A hose fitting has to be connected to the side of an aluminium spray pipe on a washing robot.

- The pipe is 20 mm in diameter; its crown is the datum. It has an 8 mm hole there.
- The joint to the pipe is permanent and must hold 6 bar.
- The fitting has a G1/4 male thread, 7 mm long, under a 19 mm hexagon.
- In one of its two places the part passes through a window in a thin hood. The hood's outer face lies 4.6 mm above the crown, and the window's nearest edge is 11.5 mm from the part's axis.
- The fitting's hexagon must stay at least 10 mm above the hood, for a spanner.
- Wet outdoors; 400 a year.

The spanner asks for at least 14.6 mm above the crown, so the socket stands 17 mm high. Its 18 mm outside diameter leaves 2.5 mm to the window's edge and a wall of 2.4 mm round the G1/4 thread. At 6 bar the water pushes the fitting out with only 82 N.

It is welded to the pipe, so it is aluminium too: 6061 bar, turned, bored 8 mm to match the pipe's hole and tapped 9 mm deep for the 7 mm thread. The full thread ends 8 mm above the crown, clear of the weld bead but not of its heat, which softens the whole socket to about half its yield strength. For 82 N that is still ample. The tap is run through once more after welding, in case the thread has drawn.

The foot is a saddle that fits the pipe all round, so that the weld has no gap to fill. On a 20 mm pipe, an 18 mm socket must reach down 5.6 mm at its sides. I leave 6 mm of stock there and cut the saddle with a ball mill of the pipe's size.

CAD program (FreeCAD, mm):

```python
"""Pipe inlet. Its saddle fits the pipe all round, for the weld."""

import FreeCAD as App
import Part
from FreeCAD import Vector

G14 = (13.16, 1.337)
PIPE_D = 20
INLET_D, INLET_H, INLET_SADDLE, INLET_BORE, INLET_TAP = 18, 17, 6, 8, 9
X = Vector(1, 0, 0)


def tapped(d, depth, pitch):
    """A blind thread down from z = 0, drilled three pitches deeper."""
    core, end = (d - pitch) / 2, depth + 3 * pitch
    thread = Part.makeCylinder(d / 2, depth, Vector(0, 0, -depth))
    drill = Part.makeCylinder(core, end - depth, Vector(0, 0, -end))
    tip = Part.makeCone(0, core, 0.6 * core, Vector(0, 0, -end - 0.6 * core))
    return thread.multiFuse([drill, tip]).removeSplitter()


def make_washer(bore, d, t):
    return Part.makeCylinder(d / 2, t).cut(Part.makeCylinder(bore / 2, t))


inlet = make_washer(INLET_BORE, INLET_D, INLET_H + INLET_SADDLE)
inlet = inlet.translated(Vector(0, 0, -INLET_SADDLE))
pipe = Part.makeCylinder(PIPE_D / 2, 24, Vector(-12, 0, -PIPE_D / 2), X)
inlet = inlet.cut(pipe)
tap = tapped(G14[0], INLET_TAP, G14[1]).translated(Vector(0, 0, INLET_H))
inlet = inlet.cut(tap)

result = inlet.removeSplitter()
Part.show(result)
```
